The flight board of a small drone carries its motion sensor, which rotor vibration at 200 Hz and above would disturb. Four soft mounts are to part the board from its tray.
- Datum: the board's underside, z = 0, up positive.
- Board: 1.0 mm thick, with a 4.5 mm hole for each mount.
- Tray: a round seat 5.6 mm across at z = -0.8. From it a 3.3 mm post rises through the hole to z = 1.8.
- A 5 mm washer is screwed down on the post's end and must keep the board from lifting.
- The board may nowhere touch tray, post or washer.
- Fitted by hand before the board goes in.
- Air round the board may reach about 75 °C.
- 240,000 a year.

Rubber has to lie below, beside and above the board, so the mount is one ring with a groove that holds the board's edge. It meets seat, post and washer only with small pips. Silicone stands the warmth beside the motor drivers and stays soft; the grade has 20 Shore A. It is pressed round a core that parts at the middle of the bore, so that the pips there draw freely, and then stripped off the tool ring that forms the groove.

- The groove is 1.0 mm wide on a 4.5 mm neck, to fit board and hole without play.
- The lips are 0.25 mm thick and 5.6 mm across, as wide as the seat. They overlap the board by 0.55 mm all round, little enough to push through the hole by hand.
- Each lip has three pips, 0.3 mm thick and 0.6 mm high, which stand on the seat or under the washer. Their room is 0.8 - 0.25 = 0.55 mm, so each is squeezed by 0.05 mm. The screw clamps the post and cannot squeeze them harder. They press mostly on the neck, which holds the lips 1.0 mm apart: a board 0.1 mm thinner has 0.1 mm of play in the groove and could rattle there, so the first boards are to be measured at their holes.
- The bore is 4.0 mm. Three pips in it, 0.5 mm thick and 0.35 mm long, just reach the 3.3 mm post and keep the board in its place.
- The outer edges are rounded by 0.2 mm, and both faces are alike.

A plain grooved ring between seat and washer, 5.6 mm across, with 0.8 mm lips rounded by 0.3 mm, would be too stiff to keep rotor vibration from the sensor. In silicone of 40 Shore A, about 1.6 MPa, the part of a lip that lies squarely between board and seat, from 4.5 to 5.0 mm across, alone gives 1.6 x 3.73 / 0.8 = 7.5 N/mm. On four such mounts a board of about 8 g with its parts bounces at 300 Hz or more, and 200 Hz comes through strengthened. It should bounce below 100 Hz, which allows 0.8 N/mm a mount.

So the ring bears on pips. The six on its lips have 6 x 0.071 = 0.42 mm2 together. In silicone of 20 Shore A, about 0.7 MPa, that gives 0.7 x 0.42 / 0.6 = 0.49 N/mm, and 1.2 times as much when they are squeezed by 0.05 mm: 0.6 N/mm. The board then bounces at 87 Hz, and about a quarter of a 200 Hz vibration comes through. A board 0.1 mm thicker squeezes them by 0.1 mm, and they have 0.74 N/mm, which is still within 0.8. Sideways, a pip in the bore has 0.7 x 0.196 / 0.35 = 0.4 N/mm.

Two loads press harder than the pips can carry:

- The power button presses on a switch on this board with 1.6 N. The lower lips then meet their seats, after 0.55 mm at the most, and keep the board off the tray. With the switch's own 0.25 mm the button goes down 0.8 mm at the most, and stays in its hole.
- Leads that pull the board sideways with about 0.3 N could press the bore's pips flat, and vibration would come through there. The wiring's designer is asked to give every lead slack at the board.

CAD program (build123d, mm):

```python
"""Board grommet. Sits in a hole of the flight board, whose underside is z = 0, and bears on small pips."""

from math import atan2, copysign, cos, tan
from build123d import *

FLIGHT_BOARD = (38, 54, 1.0)
GROMMET_D = 5.6
GROMMET_LIP = 0.25
GROMMET_NECK = 4.5
GROMMET_BORE = 4.0
GROMMET_POST = 3.3
PIPS = 3  # on each lip, and in the bore
PIP_D, PIP_H, PIP_R = 0.3, 0.6, 2.2  # 0.6 N/mm in 20 Shore A; seat and washer squeeze each by 0.05
BORE_PIP_D = 0.5
ADD = Mode.ADD


def outline(corners, grow=0.0, plane=Plane.XY):
    """A sketch face through corners (u, v, radius), grown by the same amount all round."""
    if sum(a[0] * b[1] - b[0] * a[1] for a, b in zip(corners, [*corners[1:], corners[0]])) < 0:
        corners = corners[::-1]
    points, bends, edges = [Vector(c[0], c[1]) for c in corners], [], []
    for k, point in enumerate(points):
        come, go = (point - points[k - 1]).normalized(), (points[(k + 1) % len(points)] - point).normalized()
        turn = atan2(come.cross(go).Z, come.dot(go))
        point += Vector(come.Y + go.Y, -come.X - go.X) * (grow / (1 + come.dot(go)))
        radius = corners[k][2] and max(corners[k][2] + copysign(1, turn) * grow, 0.2)
        run = radius * tan(abs(turn) / 2)
        bends.append((point - come * run, point + (go - come).normalized() * (radius / cos(turn / 2) - radius), point + go * run))
    for (start, middle, end), following in zip(bends, [*bends[1:], bends[0]]):
        if (end - start).length > 1e-6:
            edges.append(Edge.make_three_point_arc(start, middle, end))
        if (following[0] - end).length > 1e-6:
            edges.append(Edge.make_line(end, following[0]))
    return plane * Face(Wire(edges))


def turned(profile, mode=ADD):
    """A section (r, z, corner radius) revolved about z."""
    return revolve(outline(profile, plane=Plane.XZ), Axis.Z, mode=mode)


def pip(foot, way, diameter, high):
    """A round pip that stands out from foot; its root reaches 0.1 into the ring."""
    add(Solid.make_cylinder(diameter / 2, high + 0.1, Plane(origin=foot - way * 0.1, z_dir=way)))


bore, neck, r, top = GROMMET_BORE / 2, GROMMET_NECK / 2, GROMMET_D / 2, FLIGHT_BOARD[2]
with BuildPart() as grommet:
    turned([(bore, -GROMMET_LIP, 0), (r, -GROMMET_LIP, 0.2), (r, 0, 0), (neck, 0, 0), (neck, top, 0), (r, top, 0), (r, top + GROMMET_LIP, 0.2), (bore, top + GROMMET_LIP, 0)])
    for k in range(PIPS):
        out = Vector(1, 0, 0).rotate(Axis.Z, 360 / PIPS * k)
        pip(out * PIP_R + Vector(0, 0, top + GROMMET_LIP), Vector(0, 0, 1), PIP_D, PIP_H)  # under the washer
        pip(out * PIP_R + Vector(0, 0, -GROMMET_LIP), Vector(0, 0, -1), PIP_D, PIP_H)  # on the seat
        pip(out * bore + Vector(0, 0, top / 2), out * -1, BORE_PIP_D, bore - GROMMET_POST / 2)  # reaches the post

result = grommet.part
```
